Please design a fender for the corners of the drone's centre frame, beside each arm's root. People lean the aircraft against tailgates there. The worst case is the whole unladen machine, about 450 N, resting on one fender.

Datum: a point on the frame's horizontal seam, z out of the wall, y up, x toward the arm. The wall is flat from x = -16.5 to 21.3. Above and below the seam it falls away by 1.5°, and its edges at y = ±50 are rounded to 8 mm. It has two 2.8 mm holes for thread-forming 3.5 mm screws, at x = 0, y = ±24. The wall itself is a thin plastic moulding, so spread the load over it. Sun, mud and hosing are normal. Four go on each aircraft, 32,000 a year.

Resting weight on a thin wall asks for a broad foot and a stiff body, so the fender is a ribbed block in PA6-GF30, injection moulded.

It is 26 × 92 mm and stands 14 mm off the wall. Its back is cut to the wall's two 1.5° slopes, so it bears over nearly its whole length and not on the seam alone. Four pockets, 12 mm deep, leave a floor of 2 mm at the seam and 3 mm at the ends, walls of about 2.5 mm and three cross ribs. A solid block would sink as it cooled and weigh more. The rims and ribs carry 450 N at under 1 MPa.

The two screws sit on the floors of the end pockets, so their heads lie well below the face that gets knocked. Five small buttresses on the arm's side widen the foot to about x = 20, just inside the end of the flat, and prop the bar against a sideways push.

The part in build123d (millimetres):

```python
"""Corner bar. A ribbed fender on each corner."""

import math
from build123d import *

DRAFT = 1
FRAME_DRAFT = 1.5
CUT = Mode.SUBTRACT


def plan(z):
    return Plane.XY.offset(z)


def front(x):
    """Sketched in y and z."""
    return Plane.YZ.offset(x)


def lean(length, angle=DRAFT):
    return length * math.tan(math.radians(angle))


def outline(plane, points, radius=0):
    """A polygon with round corners; a third number on a point is that corner's own radius."""
    clockwise = sum(a[0] * b[1] - a[1] * b[0] for a, b in zip(points, [*points[1:], points[0]])) < 0
    with BuildSketch(plane) as sketch:
        Polygon(*[tuple(p[:2]) for p in (reversed(points) if clockwise else points)], align=None)
        for p in points:
            if r := p[2] if len(p) > 2 else radius:
                fillet(sketch.vertices().sort_by_distance((p[0], p[1], 0))[0], r)
    return sketch.sketch


def slab(plane, a0, a1, b0, b1, radius=0):
    return outline(plane, [(a0, b0), (a1, b0), (a1, b1), (a0, b1)], radius)


def discs(plane, d, places=((0, 0),)):
    with BuildSketch(plane) as sketch:
        with Locations(*places):
            Circle(d / 2)
    return sketch.sketch


CORNER_BAR_SCREWS = [(0, 24), (0, -24)]


def wall_ridge():
    """The frame's side as a fitting meets it: it falls away from the seam by the draft."""
    with BuildPart() as part:
        extrude(outline(front(0), [(0, 0), (60, -lean(60, FRAME_DRAFT)), (60, -20), (-60, -20), (-60, -lean(60, FRAME_DRAFT))]), 90, both=True)
    return part.part


with BuildPart() as part:
    extrude(slab(plan(-1.5), -13, 13, -46, 46, 4), 15.5, taper=DRAFT)
    for low, high in ((-43, -14), (-12, -1), (1, 12), (14, 43)):
        extrude(slab(plan(14), -10.5, 10.5, low, high, 2), -12, taper=DRAFT, mode=CUT)
    for y in range(-32, 33, 16):  # buttresses toward the arm
        loft([slab(plan(-1.5), 11.5, 21, y - 1.1, y + 1.1), slab(plan(8), 11.5, 13.2, y - 0.9, y + 0.9)])
    add(wall_ridge(), mode=CUT)
    extrude(discs(plan(-1), 4.5, CORNER_BAR_SCREWS), 5, taper=-DRAFT, mode=CUT)

result = part.part
```
